Two nylon slide pads guide an inner lifting boom at each wall of the outer boom's mouth, and they must come out for shimming while the inner boom stays in. This part holds one pair. The outer boom is a square tube, 690 mm inside, with 20 mm walls and inside corners of 40 mm radius. Pads 180 high and 60 wide are centred 115 mm below the mouth and 258 mm either side of the wall's middle. They rest on 3 mm shims against the wall and are 12.9 mm thick. The inner boom's face is 17 mm from the wall. On two opposite sides it carries a scale plate, 1.5 mm thick and 446 mm wide, which passes between the pads. M10 threads in the wall's end lie over the pads, 10 mm from the inner face. A collar round the tube, flush with the mouth, widens the wall's end by at least 45 mm. Only 15 mm is free above the mouth. Sliding drags the pair with up to 21 kN, up or down. It works in rain; 96 a year.

The pads press on the wall through their shims, so the carrier only has to stop them sliding along with the boom. That allows thin sheet: 6.35 mm S235, laser-cut and bent once into an angle. The two screw holes are drilled after bending: their edges lie 4.5 mm from the bend, which would pull them oval.

The long leg hangs 6 mm off the wall and ends 12.4 mm from it. That leaves 4.6 mm to the moving boom and 3.1 mm to its scales, while the pads stand 3.6 mm proud. With the boom hard against the pads, 2.1 mm is left at the scales, so the pads must be shimmed or renewed before they have worn by 2 mm. Two windows are drawn 0.09 mm smaller than the pads. Laser cutting holds only about 0.1 mm, so each pad is dressed to a light press in its window. Cold can loosen that grip, but between wall and boom a pad has only 1 mm of play and can't leave its window, so pads and carrier lift out together. The pads are held by hand as they clear the mouth.

Below each window is a 25 mm rim. Half the drag, 10.5 kN over 60 mm, bends it with about 120 MPa. The short leg rests on the tube's end and the collar, and two M10 screws hold it down when the boom drags upward.

The carrier is 606 mm wide, which just fits the 610 mm flat between the corner radii. Bent leg and button heads together stand 12 mm above the mouth.

The part in build123d (millimetres):

```python
"""Boom pad carrier. The origin is on the mouth's inner edge, at the wall's middle; x points into the wall, y up and z along the wall."""

from build123d import *

T6 = 6.35
PRESS = 0.09
CLEAR = {3: 3.2, 4: 4.5, 6: 6.6, 10: 11, 12: 13.5, 16: 17.5, 20: 22, 24: 26}  # clearance holes, ISO 273
SLEEVE = 820
BOOM_1 = 730
BOOM_2 = 650
BOOM_WALL = 20
WALL = {SLEEVE: 25, BOOM_1: BOOM_WALL, BOOM_2: BOOM_WALL}
PAD_W = 60
PAD_L = 180
MOUTH_IN = 115
MOUTH_PAD_X = {SLEEVE: 282, BOOM_1: 258}
CARRIER_BEND, CARRIER_FLANGE, CARRIER_RIM = 6, 35, (15, 25)
Z = Vector(0, 0, 1)
CUT = Mode.SUBTRACT


def folded(points, t, r):
    """The section of a folded sheet: one face runs along the points, the metal lies to their right, r is the inside radius."""
    line = [Vector(*q) for q in points]
    ways = [(b - a).normalized() for a, b in zip(line, line[1:])]
    sides = [w.cross(Z) for w in (ways[0], *ways, ways[-1])]
    far = [q + (a + b) * (t / (1 + a.dot(b))) for q, a, b in zip(line, sides, sides[1:])]
    with BuildSketch() as s:
        with BuildLine():
            Polyline(*far, *reversed(line), close=True)
        make_face()
        for near, off, a, b in zip(line[1:], far[1:], ways, ways[1:]):
            inner, outer = (near, off) if a.cross(b).Z > 0 else (off, near)
            fillet(s.vertices().sort_by_distance(inner)[0], r)
            fillet(s.vertices().sort_by_distance(outer)[0], r + t)
    return s.sketch


size = BOOM_1

section = folded([(CARRIER_FLANGE, 0), (-CARRIER_BEND, 0), (-CARRIER_BEND, -MOUTH_IN - PAD_L / 2 - CARRIER_RIM[1])], T6, CARRIER_BEND)
half = MOUTH_PAD_X[size] + PAD_W / 2 + CARRIER_RIM[0]
with BuildPart() as p:
    extrude(Plane.XY.offset(-half) * section, amount=2 * half, dir=Z)
    with Locations((-CARRIER_BEND, -MOUTH_IN, MOUTH_PAD_X[size]), (-CARRIER_BEND, -MOUTH_IN, -MOUTH_PAD_X[size])):
        Box(4 * T6, PAD_L - PRESS, PAD_W - PRESS, mode=CUT)
    with Locations(Plane.XZ * Pos(WALL[size] / 2, 0)), GridLocations(0, 2 * MOUTH_PAD_X[size], 1, 2):
        Hole(CLEAR[10] / 2, T6)

result = p.part
```
